Between the steel pan of a 0.01 g balance and its weighing post sits a support, which is yours to design. It passes on 21.6 N up to 45 mm off centre, and must survive 200 N anywhere on the pan without jamming on the post. Users lift it off by hand and wash it in water or 70% ethanol.

Heights are from the post's tip:

- Post: flat ring at the tip, 3.9 to 6.5 mm across; taper 1 in 10, reaching 9.9 mm across at -20; thicker from -21
- Spring in the tip, 4 mm across, which must touch the pan
- Pan: underside at +3.2, 178.4 mm across inside, corner radius 3.2 mm, rim down to -8
- Fixed chimney round the post: bore 17.8 mm, outside 23 mm, top at -10.5
- Fixed plate at -14.2, with two screw heads up to -11.8 at 76 mm radius

Nothing fixed may be touched in weighing. Quantity: 4,000 a year.

The load goes through the socket's floor onto the post's tip. A 1 in 10 taper slopes only 0.05 a side, less than the friction, so a socket seated on its flanks would jam under 200 N. The flanks therefore have 0.1 mm of play on the diameter. They guide over about 19 mm, which lets the rim rock by 0.1 x 89 / 19 = 0.5 mm.

A 5.5 mm hole lets the spring through to the pan. The floor then bears on a ring of 9.4 mm². A central 200 N makes 200 / 9.4 = 21 MPa, well within glass-filled PBT; a push at the rim is to be tested. This plastic is also stiff and takes up little water.

The moulding has a 2.2 mm skin and skirt. Twelve ribs, 9.5 mm deep, carry load from the edge to the hub. They are about 1.5 mm thick at the root, thin enough to limit sink marks under the pan.

The hub hangs in the chimney with 2.1 mm all round. The ribs end 2 mm above the chimney, and the skirt 2.2 mm above the plate.

CAD program (CadQuery, mm):

```python
"""Pan support, drawn at its height in the balance: the post's tip is at z = 89."""

from math import radians, tan
import cadquery as cq

PAN_TOP = 93
PAN_T = 0.8
PAN_R = 4
SUPPORT_R, SUPPORT_Z, SUPPORT_WALL = 88.8, 77, 2.2
SUPPORT_RIBS, SUPPORT_RIB_T, SUPPORT_RIB_Z, HUB_R = 12, 1.3, 80.5, 6.8
CONTACT_HOLE = 5.5
CONE_Z = 69
CONE_H = 20
CONE_D = 10
CONE_TAPER = 0.1


def post(at, root, tip, r, draft=1.0):
    """A round boss or core pin of radius r at its tip, which widens toward its root."""
    wide = r + abs(tip - root) * tan(radians(draft))
    return cq.Workplane(
        obj=cq.Solid.makeCone(wide, r, abs(tip - root), cq.Vector(at[0], at[1], root), cq.Vector(0, 0, tip - root))
    )


def floor_edges(piece, height):
    """The edges of the level faces at this height."""
    return piece.faces("|Z").filter(lambda f: abs(f.Center().z - height) < 0.01).edges()


top = PAN_TOP - PAN_T
ceiling = top - SUPPORT_WALL

support = post((0, 0), SUPPORT_Z, top, SUPPORT_R - 0.3).edges(">Z").fillet(PAN_R - 0.5)
room = post((0, 0), SUPPORT_Z, ceiling, SUPPORT_R - SUPPORT_WALL - 0.3).edges(">Z").fillet(1.3)
support = support.cut(room)

rib_l, rib_t = SUPPORT_R - 6.5, SUPPORT_RIB_T + 0.2
rib_h = ceiling + 0.5 - SUPPORT_RIB_Z
rib_draft = 2 * rib_h * tan(radians(0.6))
rib = (
    cq.Workplane("XY", origin=(0, 0, SUPPORT_RIB_Z))
    .rect(rib_l - rib_draft, rib_t - rib_draft)
    .workplane(offset=rib_h)
    .rect(rib_l, rib_t)
    .loft(combine=True)
)
ribs = (
    cq.Workplane("XY")
    .polarArray(SUPPORT_R / 2 + 1.5, 0, 360, SUPPORT_RIBS)
    .eachpoint(lambda loc: rib.val().moved(loc))
)
support = support.union(ribs).union(post((0, 0), ceiling + 0.5, CONE_Z + 0.5, HUB_R))
support = floor_edges(support, ceiling).fillet(0.6)

# socket for the cone, 1 in 10; its floor rests on the cone's tip
socket = cq.Workplane(
    obj=cq.Solid.makeCone(CONE_D / 2, (CONE_D - CONE_TAPER * CONE_H) / 2, CONE_H, cq.Vector(0, 0, CONE_Z))
)
contact_hole = cq.Workplane("XY", origin=(0, 0, CONE_Z)).circle(CONTACT_HOLE / 2).extrude(PAN_TOP - CONE_Z)

result = support.cut(socket).cut(contact_hole)
```
